A robot's outer hose, 66 to 78 mm thick, is led along the arm by rings that open for service. This is the ring's lower half, which is screwed to the arm.

- Datum: midway between two M8 threads, 50 mm apart, in a flat seat.
- The hose's centre line runs 78 mm above the seat, square to the line of the threads. The hose must slide, roll and tilt a little as the arm bends.
- The upper half meets this one in the plane of the hose's centre. Its two M6 screws stand 132 mm apart and reach 11 mm into this part.
- The hose pulls with up to 200 N in any direction.
- One of the seats is a plate with only 8 mm of thread.
- Coolant spray and dust; nothing may cut the hose.
- Three to an arm, 1,500 a year.

The hose has to be held at a distance and left free, so this half is a solid saddle with a wide bore. It is sand-cast in aluminium A356, milled at the foot and the split, tumbled and painted. At 1,500 a year the pattern soon pays against milling from block.

The bore is 112 mm, 17 mm clear all round the thicker hose. From the middle it opens to about 118 at both faces. That is 9 deg a side, where the mould needs only about 1, and it lets the hose tilt that far without riding on an edge. Past 9 deg the hose rubs on the bore's rims. Sharp rims could cut it, and tumbling would barely break them, so they are rounded to 3 mm in the pattern, which widens the mouths to about 123. The hose can tilt against either half, so the same 3 mm is asked of the upper half's designer.

The ring is 36 wide and 21 thick at the split, where the M6 threads sit mid-wall, 14 deep. The foot spreads to about 120 mm. The M8 heads are sunk to leave 14 mm under them and lie below the bore, where the hose can't touch them. But their 15 mm counterbores open into the bore with sharp edges, on which the hose can rub at any tilt. These must be rounded to about 2 mm with a burr after drilling, before the part is tumbled. The model below still has both these edges sharp. A 20 mm screw then reaches 6 mm into the thin plate.

The part in FreeCAD (millimetres):

```python
"""Hose ring foot."""

import math
import FreeCAD as App
import Part
from FreeCAD import Vector

DRAFT = 0.02  # a little over one degree

RING_FOOT = 50
HOOP_R, HOOP_BORE, HOOP_WIDTH, HOOP_HIGH, HOOP_SCREWS = 77, 112, 36, 78, 132
FOOT_X, FOOT_Z, FOOT_R = 52, -4, 8


def polar(r, angle):
    return r * math.cos(math.radians(angle)), r * math.sin(math.radians(angle))


def outline(y):
    """A band drawn tight round the two foot corners and the hoop, with draft from y = 0."""
    inset = abs(y) * DRAFT
    rise = HOOP_HIGH - FOOT_Z
    lean = math.degrees(math.atan2(rise, -FOOT_X) - math.acos((FOOT_R - HOOP_R) / math.hypot(FOOT_X, rise)))
    arcs = []
    for x, z, r, start, end in [
        (-FOOT_X, FOOT_Z, FOOT_R, 180 - lean, 270),
        (FOOT_X, FOOT_Z, FOOT_R, -90, lean),
        (0, HOOP_HIGH, HOOP_R, lean, 180 - lean),
    ]:
        points = []
        for angle in (start, (start + end) / 2, end):
            dx, dz = polar(r - inset, angle)
            points.append(Vector(x + dx, y, z + dz))
        arcs.append(points)
    edges = []
    for k, points in enumerate(arcs):
        edges.append(Part.Arc(*points).toShape())
        edges.append(Part.makeLine(points[2], arcs[(k + 1) % 3][0]))
    return Part.Wire(edges)


def peg(x, profile, axis):
    """A profile (y, z) in the plane at x, revolved about the axis through its first point."""
    points = [Vector(x, y, z) for y, z in profile]
    face = Part.Face(Part.makePolygon(points + points[:1]))
    return face.revolve(points[0], axis, 360)


def hoop():
    """A hose ring on its foot, drawn with draft from its middle."""
    half = HOOP_WIDTH / 2
    piece = Part.makeLoft([outline(y) for y in (half, 0, -half)], True, True)
    piece = piece.makeFillet(3, [e for e in piece.Edges if abs(e.CenterOfMass.y) > half - 0.01])

    r = HOOP_BORE / 2
    bore = peg(0, [
        (-half - 1, HOOP_HIGH),
        (-half - 1, HOOP_HIGH + r + 3),
        (0, HOOP_HIGH + r),
        (half + 1, HOOP_HIGH + r + 3),
        (half + 1, HOOP_HIGH),
    ], Vector(0, 1, 0))
    piece = piece.cut(bore)

    # the bore's rims, on which a tilted hose rubs
    rims = [e for e in piece.Edges if isinstance(e.Curve, Part.Circle) and r + 1 < e.Curve.Radius < r + 3]
    return piece.makeFillet(3, rims)


# The foot and the split face are milled flat
foot = hoop().common(Part.makeBox(200, 60, HOOP_HIGH, Vector(-100, -30, 0)))

up = Vector(0, 0, 1)
for side in (-1, 1):
    # M8 clearance holes with sunk heads
    foot = foot.cut(peg(side * RING_FOOT / 2, [
        (0, -1),
        (9 / 2, -1),
        (9 / 2, 14),
        (15 / 2, 14),
        (15 / 2, 38),
        (0, 38),
    ], up))

    # M6 threads, drawn at their major diameter, 14 deep
    foot = foot.cut(peg(side * HOOP_SCREWS / 2, [
        (0, HOOP_HIGH - 18.5),
        (5 / 2, HOOP_HIGH - 17),
        (5 / 2, HOOP_HIGH - 14),
        (6 / 2, HOOP_HIGH - 14),
        (6 / 2, HOOP_HIGH + 1),
        (0, HOOP_HIGH + 1),
    ], up))

result = foot.removeSplitter()
Part.show(result)
```
